At the end of a drone's 16 mm aluminium boom sits a protective cage. Your part joins the cage's rear plate to the boom, permanently.

The datum is the plate's rear face, on the boom's axis. The plate is 2 mm thick with a 19.3 mm centre opening and four 3.2 mm holes, 90° apart on a 29.5 mm circle; M3 lock nuts, 5.5 mm across flats, go behind your part. The boom runs on through the opening. It has a 4.1 mm cross hole 10 mm behind the datum, turned 45° from the plate's four holes, for a 4 mm shoulder screw that also passes a plug inside.

The cage takes the craft's bumps: 2.35 kg at 0.5 m/s, or 0.3 J, mostly along the boom. Keep it light, as it hangs far out. Indoors, ten a year.

Sintered PA12 is light and can make flange, sleeve and pilot in one piece, with the bore upright in the printer.

The sleeve is 22 mm across and 16 mm long, with a 16.2 mm bore. The 0.1 mm gap all round is filled with epoxy, and the shoulder screw pins the joint as well. If a bump peaked at 200 N and the glue had failed, the screw would press on 4 × 8.8 mm of nylon with under 6 MPa. The true peak is to be tested. Round the cross hole, two pads stand 1.5 mm proud, so the screw's head and nut sit on flat faces instead of a curve.

The flange is 37 mm across and 3 mm thick. The nuts' corners come to 11.6 mm from the axis and just clear the sleeve. A 19 mm pilot, 1.8 mm high, centres the plate and stays below its front face.

The model, in FreeCAD:

```python
"""Head collar. Bonded to the tube with epoxy, and pinned by a shoulder screw. z = 0 is the face on the rear plate."""

import math
import FreeCAD as App
import Part
from FreeCAD import Vector

LAMINATE_T = 2
M3_CLEAR = 3.2
LEAD_IN = 0.5
TUBE_D = 16
TUBE_PLAY = 0.2
COLLAR_D, COLLAR_H, COLLAR_FLANGE_D, COLLAR_FLANGE_T, COLLAR_BOLT_Z, COLLAR_PCD = 22, 16, 37, 3, 336, 29.5
COLLAR_PILOT_D, COLLAR_SEAT_D, COLLAR_SEAT_H = 19, 7, 1.5  # the pilot centres the rear plate; flat seats for the bolt's head and nut
REAR_Z = 346
PLUG_BOLT_D = 4


def polar(radius, angle):
    return radius * math.cos(math.radians(angle)), radius * math.sin(math.radians(angle))


TUBE_BORE, PLUG_BOLT_HOLE = TUBE_D + TUBE_PLAY, PLUG_BOLT_D + 0.1
COLLAR_HOLES = [polar(COLLAR_PCD / 2, 45 + 90 * k) for k in range(4)]


def bolt_cylinder(diameter, length):
    """A cylinder on the bolt's axis, centred on the tube."""
    return Part.makeCylinder(diameter / 2, length, Vector(-length / 2, 0, COLLAR_BOLT_Z - REAR_Z), Vector(1, 0, 0))


flange = Part.makeCylinder(COLLAR_FLANGE_D / 2, COLLAR_FLANGE_T, Vector(0, 0, -COLLAR_FLANGE_T))
body = Part.makeCylinder(COLLAR_D / 2, COLLAR_H, Vector(0, 0, -COLLAR_H))
pilot = Part.makeCylinder(COLLAR_PILOT_D / 2, LAMINATE_T - 0.2)
collar = flange.multiFuse([body, pilot]).removeSplitter()
collar = collar.makeChamfer(0.3, [max(collar.Edges, key=lambda e: e.CenterOfMass.z)])

collar = collar.fuse(bolt_cylinder(COLLAR_SEAT_D, COLLAR_D + 2 * COLLAR_SEAT_H)).removeSplitter()
collar = collar.cut(Part.makeCylinder(TUBE_BORE / 2, COLLAR_H + LAMINATE_T + 2, Vector(0, 0, -COLLAR_H - 1)))
collar = collar.makeChamfer(LEAD_IN, [e for e in collar.Edges if abs(e.CenterOfMass.z + COLLAR_H) < 0.001])

holes = [bolt_cylinder(PLUG_BOLT_HOLE, COLLAR_FLANGE_D)]
for x, y in COLLAR_HOLES:
    holes.append(Part.makeCylinder(M3_CLEAR / 2, COLLAR_FLANGE_T + 2, Vector(x, y, -COLLAR_FLANGE_T - 1)))
for hole in holes:
    collar = collar.cut(hole)

result = collar
Part.show(result)
```
